This flexible part of an 80 mm vacuum cup seals on oily sheet metal and surrounds a metal connector. Downwards from the top of the connector's flange, it meets a 30 mm flange to 3 mm, a 27 mm neck to 6 mm, a 35 mm collar to 9.3 mm and a dished plate of 61.5 mm, whose edge lies at 15 to 16 mm; the plate's underside is flat at 12 mm depth within a 27 mm circle, six 5 mm holes pierce it on a 44 mm circle, and an 8 mm air bore runs through the centre. At 60 kPa vacuum it must hold 225 N straight and 113 N sideways, take up 6 mm of height or 4° of tilt without denting thin sheet, and spring back; the sealing edge may lie up to 30 mm below the flange's top, the air is 0 to 60 °C, and 10,000 are needed a year.

Oil and the need to spring back point to NBR, at 60 Shore A. It is injection moulded round the primed connector, so the bond also seals, and rubber fills the plate's holes as keys.

The pull needs a 69 mm circle at 60 kPa. I set the lip's land at 75 mm, which leaves nearly 3 mm of radius for inward slip. The lip is a thick ring; between it and the plate, a 1.5 mm web does the flexing.

Supports and tread blocks end on one plane, 7.6 mm above the lip. That covers the 6 mm of height, or the 75 × tan 4° = 5.2 mm of tilt. The supports carry thin sheet round the bore, and the tread grips under the plate. Channels through both lead oil and air to the centre.

An 11 mm opening leaves bare metal round the air bore, on which the connector stands in the mould.

CAD program (FreeCAD, mm):

```python
"""Cup."""

import math

import FreeCAD as App
import Part
from FreeCAD import Vector

lip_d = 80
lip_h = 1.2  # the sealing lip stands this far under the rim
rim_h = lip_h + 1.2
rim_r = 1
rim_under_r = 0.75
rim_under_angle = 30  # from the lip's land up to the rim
hub_d = 40
hub_top = lip_h + 23.5
hub_root = lip_h + 14.5
shoulder_r = 2.5
root_r = 2.5
back_r = 46
flex_grooves = 3
flex_groove_inner_d = 47.5
flex_groove_pitch = 6
flex_groove_r = 0.6
flex_groove_edge_r = 0.2
seam_chamfer = 0.2  # on both sides of the seam between flange and hub
stroke = 7.6
land_d = 75  # the lip's land, which meets the sheet first
heel_d = 71  # the lip's inner edge, which seals on curved sheet
heel_z = 0.2  # lets the lip roll outward on dry sheet
heel_r = 0.5
heel_angle = 68  # the lip's inner face, which lies flat on the sheet under vacuum
web_t = 1.5  # flexing wall between the backing plate and the lip
web_r = 1.5
web_angle = 20  # the roof rises again beyond the plate's edge, to the web
skin_t = 0.9  # rubber under the backing plate's edge
roof_t = 1.5  # rubber under the plate's flat middle
opening_d = 11  # leaves a bare seat round the air bore, on which the connector stands in the mould
opening_r = 0.5
support_rings = 3
support_inner_d = 13
support_w = 3
support_gap = 1.5
drains = 12  # channels that lead air and oil through the supports to the bore
drain_w = 1.8  # together they are as wide open as the air bore
tread_rings = 3
tread_inner_d = 39.4  # the tread lies under the backing plate, level with the supports
tread_w = 2.4
tread_blocks = 36  # in each ring
tread_gap = 1.2
block_sink = 0.2  # the blocks reach this far into the roof
flange_d = 30
flange_h = 3
neck_d = 27  # anchor groove between the two collars
neck_h = 3
collar_d = 35  # lower collar
buried_h = 12  # to the flat middle of the underside
plate_d = 61.5  # dished backing plate, which keeps the skirt from being drawn into a cone
plate_depth = 16  # to the underside of its edge
plate_back_angle = 26  # thickens the plate at the flow holes, for a slanted sheet that bears on one edge
plate_land = 1  # level ring at the plate's edge, which keeps the rubber's cover under the middle groove
dish_angle = 13.5
flow_holes = 6  # the rubber fills both sides of the plate through them and is keyed in them
flow_hole_d = 5
flow_circle_d = 44
buried_r = 0.5  # keeps the buried edges from starting tears

origin = Vector(0, 0, 0)
axis = Vector(0, 0, 1)


def slope(angle):
    return math.tan(math.radians(angle))


roof_z = hub_top - buried_h - roof_t
edge_z = hub_top - plate_depth - skin_t
plate_rim = plate_d / 2 - buried_r  # where the plate's fully rounded edge begins
plate_foot = plate_rim - plate_land  # where the plate's back begins to rise
plate_root_h = plate_depth - 2 * buried_r - (plate_foot - collar_d / 2) * slope(plate_back_angle)
dish_flat = plate_rim - (plate_depth - buried_h) / slope(dish_angle)  # radius of the underside's flat middle
flange_rise = plate_depth - buried_r  # the connector's origin, the flange's top, stands this far above the cup's
cup_z = hub_top - flange_rise  # the cup's origin is level with the plate's edge, toward which the lip shrinks


def pt(r, z):
    """Point of a half section."""
    return Vector(r, 0, z)


def toward(centre, point, distance):
    """The point at this distance from the centre, in the direction of another point."""
    return centre + (point - centre).normalize() * distance


def arc(centre, start, end):
    """Start, middle and end of the short arc round a centre."""
    middle = toward(centre, (start + end) * 0.5, (start - centre).Length)
    return start, middle, end


def rounded(before, corner, after, r):
    """The arc that rounds the corner between two straight lines."""
    a = (before - corner).normalize()
    b = (after - corner).normalize()
    half = a.getAngle(b) / 2
    setback = r / math.tan(half)
    centre = corner + (a + b).normalize() * (r / math.sin(half))
    return arc(centre, corner + a * setback, corner + b * setback)


def turned(outline):
    """Solid of revolution from a closed outline of points and arcs, joined by straight lines."""
    parts = [part if isinstance(part, tuple) else (part,) for part in outline]
    edges = []
    last = parts[-1][-1]
    for part in parts:
        if (part[0] - last).Length > 1e-6:
            edges.append(Part.LineSegment(last, part[0]).toShape())
        if len(part) == 3:
            edges.append(Part.Arc(*part).toShape())
        last = part[-1]
    return Part.Face(Part.Wire(edges)).revolve(origin, axis, 360)


def connector_body():
    """The connector's buried outside: flange, anchor groove, collar, and backing plate with its flow holes."""
    collar_top = -flange_h - neck_h
    edge_under, edge_over = pt(plate_rim, -plate_depth), pt(plate_rim, 2 * buried_r - plate_depth)
    foot = pt(plate_foot, 2 * buried_r - plate_depth)
    plate_root = pt(collar_d / 2, -plate_root_h)
    collar = pt(collar_d / 2, collar_top)
    neck_bottom = pt(neck_d / 2, collar_top)
    neck_top = pt(neck_d / 2, -flange_h)
    flange = pt(flange_d / 2, -flange_h)
    seam = pt(flange_d / 2, -seam_chamfer)
    body = turned([
        (edge_under, pt(plate_d / 2, buried_r - plate_depth), edge_over),
        foot,
        rounded(foot, plate_root, collar, buried_r),
        rounded(plate_root, collar, neck_bottom, buried_r),
        rounded(collar, neck_bottom, neck_top, buried_r),
        rounded(neck_bottom, neck_top, flange, buried_r),
        rounded(neck_top, flange, seam, buried_r),
        seam,
        pt(flange_d / 2 + 2 * seam_chamfer, seam_chamfer),  # flares out to chamfer the hub's side of the seam
        pt(0, seam_chamfer),
        pt(0, -buried_h),
        pt(dish_flat, -buried_h),
    ])
    hole = Part.makeCylinder(flow_hole_d / 2, plate_depth, Vector(flow_circle_d / 2, 0, -plate_depth))
    return body.cut([hole.rotated(origin, axis, k * 360 / flow_holes) for k in range(flow_holes)])


# The arc that the skirt's back follows from rim to hub
rim, root = pt(lip_d / 2, rim_h), pt(hub_d / 2, hub_root)
chord = root - rim
back_centre = (rim + root) * 0.5 - pt(chord.z, -chord.x).normalize() * math.sqrt(back_r ** 2 - (chord.Length / 2) ** 2)


def above_back(r, offset=0):
    """The point at radius r that lies this far outside the back's arc."""
    return pt(r, back_centre.z + math.sqrt((back_r + offset) ** 2 - (r - back_centre.x) ** 2))


def on_back(point):
    return toward(back_centre, point, back_r)


def web_corner(start, end, side):
    """The arc that rounds the corner between a straight line and the web's inner face."""
    along = (end - start).normalize()
    inward = pt(-along.z, along.x) * side
    offset = start + inward * web_r - back_centre
    b = offset.dot(along)
    reach = -b + math.sqrt(b ** 2 - offset.dot(offset) + (back_r - web_t - web_r) ** 2)
    centre = back_centre + offset + along * reach
    return arc(centre, centre - inward * web_r, toward(back_centre, centre, back_r - web_t))


def chamber_outline():
    """The vacuum chamber's side of the wall: the roof under the backing plate, the web, and the lip's heel and land."""
    land, heel = pt(land_d / 2, 0), pt(heel_d / 2, heel_z)
    heel_top = pt(heel_d / 2 - (roof_z - heel_z) / slope(heel_angle), roof_z)
    roof_flat, roof_edge = pt(dish_flat, roof_z), pt(plate_rim, edge_z)
    roof_end = pt(plate_rim + (roof_z - edge_z) / slope(web_angle), roof_z)
    web_top = web_corner(roof_edge, roof_end, -1)
    web_foot = web_corner(heel, heel_top, 1)[::-1]
    return [
        rounded(pt(opening_d / 2, hub_top), pt(opening_d / 2, roof_z), roof_flat, opening_r),
        roof_flat,
        roof_edge,
        web_top,
        arc(back_centre, web_top[-1], web_foot[0]),
        web_foot,
        rounded(heel_top, heel, land, heel_r),
        land,
    ]


def cup_outline():
    """The cup's outside: lip, rim, domed skirt with three flex grooves, and hub."""
    land, shoulder = pt(land_d / 2, 0), pt(hub_d / 2, hub_top)
    rim_under = pt(lip_d / 2, (lip_d - land_d) / 2 * slope(rim_under_angle))
    rim_centre = above_back(lip_d / 2 - rim_r, -rim_r)
    root_centre = above_back(hub_d / 2 + root_r, root_r)
    outline = [
        rounded(land, rim_under, rim, rim_under_r),
        arc(rim_centre, pt(lip_d / 2, rim_centre.z), on_back(rim_centre)),
    ]
    for k in reversed(range(flex_grooves)):
        groove = above_back(flex_groove_inner_d / 2 + k * flex_groove_pitch)
        # Centres of the rounded edges, on both sides of the groove
        up = (groove - back_centre).normalize()
        edge_back_r = back_r - flex_groove_edge_r
        height = (edge_back_r ** 2 - (flex_groove_r + flex_groove_edge_r) ** 2 + back_r ** 2) / (2 * back_r)
        aside = pt(up.z, -up.x) * math.sqrt(edge_back_r ** 2 - height ** 2)
        outer = back_centre + up * height + aside
        inner = back_centre + up * height - aside
        groove_start = toward(groove, outer, flex_groove_r)
        groove_end = toward(groove, inner, flex_groove_r)
        outline += [
            arc(back_centre, outline[-1][-1], on_back(outer)),
            arc(outer, on_back(outer), groove_start),
            arc(groove, groove_start, groove_end),
            arc(inner, groove_end, on_back(inner)),
        ]
    outline += [
        arc(back_centre, outline[-1][-1], on_back(root_centre)),
        arc(root_centre, on_back(root_centre), pt(hub_d / 2, root_centre.z)),
        rounded(root, shoulder, pt(0, hub_top), shoulder_r),
        pt(opening_d / 2, hub_top),
    ]
    return outline


def block_field(inner_d, rings, width, gap, channels, channel_w):
    """Rings of blocks from the stroke's plane up into the roof, with radial channels for air and oil between them."""
    channel = Part.makeBox(rings * (width + gap) + gap, channel_w, hub_top,
                           Vector(inner_d / 2 - gap, -channel_w / 2, 0))
    cutters = [channel.rotated(origin, axis, k * 360 / channels) for k in range(channels)]
    roof_fall = (roof_z - edge_z) / (plate_rim - dish_flat)
    blocks = []
    for k in range(rings):
        inner = inner_d / 2 + k * (width + gap)
        height = roof_z - max(0, inner - dish_flat) * roof_fall + block_sink - stroke
        ring = Part.makeCylinder(inner + width, height, Vector(0, 0, stroke))
        ring = ring.cut(Part.makeCylinder(inner, height, Vector(0, 0, stroke)))
        blocks += ring.cut(cutters).Solids
    return blocks


# Skirt and hub, with the vacuum chamber, the air opening and the connector's room
cup = turned(chamber_outline() + cup_outline())
cup = cup.cut(connector_body().translated(Vector(0, 0, hub_top)))

# Centre supports, which end the stroke and keep thin sheet from denting, with the drains between them
supports = block_field(support_inner_d, support_rings, support_w, support_gap, drains, drain_w)

# Anti-slip tread, whose edges wipe the oil into the channels
tread = block_field(tread_inner_d, tread_rings, tread_w, tread_gap, tread_blocks, tread_gap)

cup = cup.multiFuse(supports + tread).removeSplitter()

result = cup.translated(Vector(0, 0, -cup_z))
Part.show(result)
```
